- Closes the free end of a pressure tube in a dial gauge and passes the tube's movement to a link.
- Tube: stainless steel, oval, 5.5 x 4.9 mm outside.
- Pressure: hydraulic oil, 994 bar at full scale and 1,150 bar at proof. The joint must not leak.
- Link pivot: on the tube's axis, 4.5 mm beyond the tube's end, parallel to the oval's long axis.
- Pivot rivet: a 1.2 mm shank made for a thickness of 1 mm, centred on the tube's axis.
- Link: 0.6 mm thick, with a round end 3.8 mm wide. It lies 0.1 mm off the face that carries the rivet, leaves at about 80° to the tube and pulls with 0.2 N.
- Room: the next turn of the tube comes within 5 mm of this tube's axis.
- Runs in glycol; 20,000 a year.

The pressure matters here; the link's 0.2 N does not. A round cap, 7.8 mm across and 6 mm long, goes over the tube and is silver-brazed. Its oval seat is 5.6 x 5.0 mm, which leaves 0.05 mm all round for the braze.

At 1,150 bar the thrust is 22.6 mm² × 115 MPa = 2.6 kN. The 4 mm lap gives 66 mm² and sees 39 MPa. The floor is 2 mm thick. Brazing softens the brass, so every brazed joint gets a proof load.

Cold heading in C260 forms the cap, sinks the seat and extrudes a flat lug 5 mm wide and 1 mm thick. Only the 1.3 mm rivet hole is drilled. It lies 8.5 mm from the mouth, so the link's round end clears the cap by 0.6 mm. The cap's 3.9 mm radius leaves 1.1 mm to the next turn.

The part in CadQuery (millimetres):

```python
"""Tip piece. A cap for the tube's end, its mouth at z = 0, with a flat lug for the link."""

import cadquery as cq

TUBE_W = 4.9
TUBE_H = 5.5
BRAZE_GAP = 0.05
TIP_D, TIP_L, TIP_SEAT, LUG_W, LUG_L, TIP_PIN = 7.8, 6, 4, 5, 4.5, 8.5
SECTOR_T = 1
STAKE_PLAY = 0.1
RIVET_D = 1.2

lug = (
    cq.Workplane("XY", origin=(0, 0, TIP_L))
    .circle(LUG_W / 2)
    .extrude(LUG_L)
    .intersect(cq.Workplane("XY").box(TIP_D, SECTOR_T, 2 * (TIP_L + LUG_L)))
)
seat = (
    cq.Workplane("XY")
    .slot2D(TUBE_H + 2 * BRAZE_GAP, TUBE_W + 2 * BRAZE_GAP, 90)
    .extrude(TIP_SEAT)
)
pin_hole = (
    cq.Workplane("XZ", origin=(0, 0, TIP_PIN))
    .circle((RIVET_D + STAKE_PLAY) / 2)
    .extrude(TIP_D, both=True)
)

tip = (
    cq.Workplane("XY")
    .circle(TIP_D / 2)
    .extrude(TIP_L)
    .union(lug)
    .cut(seat)
    .cut(pin_hole)
)

result = tip
```
